- Marks the place to press on a joystick, and gives the thumb something to find without looking.
- It sits on the flat end of an ABS turning top; the flat is 28 mm across.
- Pressing moves the whole top by 0.5 mm against a switch beneath, so this piece has no motion of its own.
- Load: a thumb's push, thousands of times; gloves; wiping with alcohol.
- It must differ in colour from the pale top.
- 500 a year, for 250 stations with two sticks.

Since the whole top moves, I need only a raised disc, with no guide or spring. At 500 a year a mould isn't worth its price for so simple a shape, so it is turned from blue ABS rod. The same plastic as the top makes for a sound bond.

It is 18 mm across, wide enough for a gloved thumb and with 5 mm of the top's flat left around it. The rim stands 1.5 mm high, which a thumb feels at once. From there the face slopes up and rounds off to 3 mm in the middle. The underside is plain and flat, and all of it takes adhesive.

The part in CadQuery (millimetres):

```python
"""Stick button."""

import math

import cadquery as cq

# the rounded corner at (4, 3), radius 15
slope = math.atan2(1.5, 5)
t = 15 * math.tan(slope / 2)

button = (
    cq.Workplane("XZ")
    .moveTo(0, 0)
    .lineTo(9, 0)
    .lineTo(9, 1.5)
    .lineTo(4 + t * math.cos(slope), 3 - t * math.sin(slope))
    .tangentArcPoint((4 - t, 3), relative=False)
    .lineTo(0, 3)
    .close()
    .revolve(360, (0, 0, 0), (0, 1, 0))
)

result = button
```
